This is the core of a 178 mm mower wheel that turns on a fixed 12.7 mm steel journal and carries a soft tread moulded onto it, 46 mm wide overall. Taking the wheel's middle plane as datum, with outward positive, a 19 mm collar bounds it at −32.5 mm and a locknut with a 21 mm flange at +5 mm, and the nut must be reached with a socket from outside. If the loaded mower tips onto one axle, each wheel bears 165 N, in wet grass and grit and without greasing; 400,000 are needed a year.

A slow wheel with 165 N on a 12.7 mm journal needs no separate bearing. Over a 36.8 mm bore the mean pressure is 165 / (12.7 × 36.8) = 0.35 MPa. The load stands 14 mm outside the bore's middle, so the outer end sees several times that, still little for plain PP, which runs directly on the steel.

The hub spans −32.2 to +4.6 mm, which leaves 0.7 mm of end play between collar and nut. The bore is 12.9 mm in the middle and opens to 13.3 mm at both ends, because two drafted pins meet there.

It is injection moulded in a two-plate tool. The outside is a closed dish, and everything is cored from the inner side: a 3 mm rim and dish, and eight ribs of 2.4 mm between bore and rim. A recess 26 mm across lets a socket reach the nut.

The rim is 38 mm wide and about 84 mm in radius. That leaves 5 mm of tread over it and 4 mm at each side, so the tread can wrap both edges.

The model, in CadQuery:

```python
"""Front hub."""

import math

import cadquery as cq

draft_angle = 0.6  # of all mouldings
front_r = 89
wheel_half = 23
rim_half = 19
tread = 5
front_track = 256
rod_d = 12.7
arm_y = 212
arm_sheet = 4
lever_y = arm_y + arm_sheet
collar_l = 7.5
journal_end = 45


def lathed(points):
    """A round body from its corners (r, z)."""
    return cq.Workplane("XZ").polyline(points).close().revolve(360, (0, 0, 0), (0, 1, 0))


def hub_sizes(r, track):
    """Radii of the tread's edge and the dish; heights of the hub's inner end and the nut's seat."""
    return r - 20.5, r - 32, lever_y + collar_l + 0.3 - track, lever_y + journal_end - 0.4 - track


def hub_form(r, track):
    """The hub as a solid, z outward from the wheel's middle plane; the tread wraps its rim."""
    side, dish, inner, seat = hub_sizes(r, track)
    body = lathed([(0, inner), (9.5, inner), (9.7, -rim_half), (r - tread + 0.4, -rim_half), (r - tread, rim_half), (side + 0.2, rim_half), (side, wheel_half), (side - 2, wheel_half), (dish, 15), (13.4, 15), (13, seat), (0, seat)])
    return body.edges(cq.selectors.RadiusNthSelector(-2)).fillet(4)


def hub_bore(r, track):
    """Two drafted pins meet in the middle."""
    inner, seat = hub_sizes(r, track)[2:]
    return lathed([(0, inner), (rod_d / 2 + 0.3, inner), (rod_d / 2 + 0.1, (inner + seat) / 2), (rod_d / 2 + 0.3, seat), (0, seat)])


r = front_r
track = front_track

side, dish, inner, seat = hub_sizes(r, track)

# cored and ribbed from the inner side
room = lathed([(9.7, -rim_half), (10.1, seat - 3), (16, seat - 3), (16.3, 12), (dish + 1, 12), (side - 3.2, 17.5), (side - 2.6, -rim_half)])
rim_room = (
    lathed([(side - 0.4, -rim_half), (side + 0.1, 16), (r - 8, 16), (r - 7.4, -rim_half)])
    .edges(cq.selectors.RadiusNthSelector(-2))
    .fillet(1.5)
)
room = room.union(rim_room)

# each bar makes two opposite ribs
top = 2.4 / 2
bottom = top - 26 * math.tan(math.radians(draft_angle))
bar = (
    cq.Workplane("YZ")
    .polyline([(-top, 20), (top, 20), (bottom, -6), (-bottom, -6)])
    .close()
    .extrude(r, both=True)
)
for i in range(4):
    room = room.cut(bar.rotate((0, 0, 0), (0, 0, 1), 45 * i))

result = hub_form(r, track).cut(room).cut(hub_bore(r, track))
```
